Between a clock's minute and hour drums, which share one axis, an idler 14 mm from that axis gears down 4:1 and then 6:1. Counting from the left bearing face in mm, the hour wheel (48 teeth, module 0.5, shifted −0.4) occupies 0.3 to 3.9, the minute pinion (14 teeth, module 0.4, shifted +0.3) 4.0 to 5.9, and a 13 wide flange starts at 5.9; the centre wheel comes within 1.7 of the idler's axis at 7.0 to 8.2. The left bearing is a 2.09 hole, 2.1 deep, and the right one a 1.29 hole through a plate whose near face is at 11.1. If someone forces the hour drum, 20 N mm acts at the minute pinion before the clutch slips. A jig pin, through a 1.5 hole in the housing 7 from the idler's axis on the side away from the drums' axis, must set it with a pinion gap facing the hour wheel. Volume: 50,000 a year.

Forcing the hour drum sets the sizes. The 20 N mm becomes 80 N mm here, or 40 N on the small pinion's 2 mm pitch radius.

The piece is moulded in acetal: 56 teeth of module 0.4, and an 8-tooth pinion of module 0.5. The pinion is shifted +0.4 and its roots have 0.2 mm fillets, because bending there comes near acetal's yield of about 65 MPa; samples should be tested.

The left pivot carries about 29 N, some 1.2 mm from its shoulder. At 2.0 mm across it sees 45 MPa. A 1.2 mm pivot would see about 200 MPa and fail. The right pivot carries only about 8 N and stays at 1.2 mm.

The arbor is 2.4 mm at its thin end and clears the centre wheel by nearly 0.5 mm. The wheel, 1.2 mm thick, lies between hour wheel and flange. A 1.5 mm hole in line with a pinion gap takes the jig pin.

CAD program (FreeCAD, mm):

```python
"""Idler, turning about z, which points right; the left bearing face is at z = -9.8."""

import FreeCAD as App
import Part
from FreeCAD import Vector
from math import acos, atan2, cos, degrees, hypot, pi, radians, sin, tan

COLUMN_W = 26
SHEET = 0.6
CAP_PLAY = 0.2  # play a side between the two layers of sheet round the housing
COVER_INSET = SHEET + CAP_PLAY
WALL = 1.8
PIN_DRAFT = 0.6
POINT = 0.3
DIMPLE_D = 2.2
DIMPLE_H = 0.3
HUB_GATE = (3.9, 0)
SIDE = COLUMN_W / 2 - COVER_INSET - SHEET
INSIDE = SIDE - WALL
IDLER_MESH, HOUR_MESH = (14, 56, 0.4), (8, 48, 0.5)
IDLER_PIVOT_D = 2
IDLER_ARBOR_D = 2.4
HOUR_SHIFT, HOUR_DEPTH, HOUR_ROOT_R = 0.4, 2.1, 0.2  # shift and tooth depth in modules, and the fillet at the roots
SHIFT = 0.3
BACKLASH = 0.12
WHEEL_T = 1.2
PIVOT_D = 1.2
PIVOT_L = 2.1
END_PLAY = 0.1
IDLER_Z = -5.4
TIMING_D = 1.5
IDLER_TIMING = (7, 0)
PLATE_Z = 1.3


def next_arbor(at, mesh, angle):
    reach = (mesh[0] + mesh[1]) * mesh[2] / 2
    return at[0] + reach * cos(radians(angle)), at[1] + reach * sin(radians(angle))


IDLER_AT = next_arbor((0, 0), IDLER_MESH, 0)


def teeth(mesh, wheel, start, end):
    """The pinion (wheel = 0) or wheel (1) of a mesh: 20 degree involute teeth, shifted in the pinion's favour."""
    n, m = mesh[wheel], mesh[2]
    addendum = 1 if n > 8 else 0.85
    shift, dedendum, root_r = (HOUR_SHIFT, HOUR_DEPTH - addendum, HOUR_ROOT_R) if mesh == HOUR_MESH else (SHIFT, 1.35, 0)
    shift, pitch, pressure = -shift if wheel else shift, n * m / 2, radians(20)
    base, root, tip = pitch * cos(pressure), pitch + (shift - dedendum) * m, pitch + (shift + addendum) * m

    def flank(r, side, tooth):
        a = acos(min(1, base / r))
        half = (pi / 2 + 2 * shift * tan(pressure) - BACKLASH) / n + tan(pressure) - pressure - tan(a) + a
        angle = 2 * pi * tooth / n + side * half
        return Vector(r * cos(angle), r * sin(angle), start)

    low = base if base > root + root_r else root
    middle = (2 * low + tip) / 3
    outline = []
    for tooth in range(n):
        if low > root:
            outline.append(Part.LineSegment(flank(root, -1, tooth), flank(low, -1, tooth)))
        outline += [
            Part.Arc(flank(low, -1, tooth), flank(middle, -1, tooth), flank(tip, -1, tooth)),
            Part.LineSegment(flank(tip, -1, tooth), flank(tip, 1, tooth)),
            Part.Arc(flank(tip, 1, tooth), flank(middle, 1, tooth), flank(low, 1, tooth)),
        ]
        if low > root:
            outline.append(Part.LineSegment(flank(low, 1, tooth), flank(root, 1, tooth)))
        gap = 2 * pi * (tooth + 0.5) / n
        bottom = Vector(root * cos(gap), root * sin(gap), start)
        outline.append(Part.Arc(flank(root, 1, tooth), bottom, flank(root, -1, (tooth + 1) % n)))
    wire = Part.Wire([curve.toShape() for curve in outline])
    gear = Part.Face(wire).extrude(Vector(0, 0, end - start))
    if root_r:
        roots = [
            e for e in gear.Edges
            if e.BoundBox.ZLength > 0.1 and hypot(e.CenterOfMass.x, e.CenterOfMass.y) < root + 0.01
        ]
        gear = gear.makeFillet(root_r, roots)
    return gear


def in_mesh(angle, at, count, other_at, other_count):
    """The angle at which a gear at other_at meshes with one that stands at this angle."""
    line = degrees(atan2(other_at[1] - at[1], other_at[0] - at[0]))
    return line + 180 + (180 - (angle - line) * count) / other_count


IDLER_TURN = in_mesh(0, (0, 0), HOUR_MESH[1], IDLER_AT, HOUR_MESH[0])


def train_wheel(pinion, wheel, wheel_z, left, right, left_pivot, arbor):
    """A wheel with the pinion on its left, on an arbor that runs between bearing faces at left and right."""
    left, right = left + END_PLAY, right - END_PLAY
    face = wheel_z + WHEEL_T
    profile = [
        (0, left - PIVOT_L),
        (left_pivot / 2 - POINT, left - PIVOT_L),
        (left_pivot / 2, left - PIVOT_L + POINT),
        (left_pivot / 2, face),
        (arbor / 2 + (right - face) * tan(radians(PIN_DRAFT)), face),
        (arbor / 2, right),
        (PIVOT_D / 2, right),
        (PIVOT_D / 2, right + PIVOT_L - POINT),
        (PIVOT_D / 2 - POINT, right + PIVOT_L),
        (0, right + PIVOT_L),
    ]
    outline = Part.makePolygon([Vector(r, 0, z) for r, z in profile + profile[:1]])
    shaft = Part.Face(outline).revolve(Vector(0, 0, 0), Vector(0, 0, 1), 360)
    dimple = Part.makeCylinder(DIMPLE_D / 2, 2 * DIMPLE_H, Vector(*HUB_GATE, face - DIMPLE_H))
    gear = teeth(wheel, 1, wheel_z, face).cut(dimple)
    return gear.fuse(teeth(pinion, 0, left, wheel_z)).fuse(shaft).removeSplitter()


idler = train_wheel(HOUR_MESH, IDLER_MESH, IDLER_Z, -INSIDE, PLATE_Z, IDLER_PIVOT_D, IDLER_ARBOR_D)
timing_hole = Part.makeCylinder(TIMING_D / 2, WHEEL_T, Vector(*IDLER_TIMING, IDLER_Z))
timing_hole.rotate(Vector(0, 0, 0), Vector(0, 0, 1), -IDLER_TURN)

result = idler.cut(timing_hole)
Part.show(result)
```
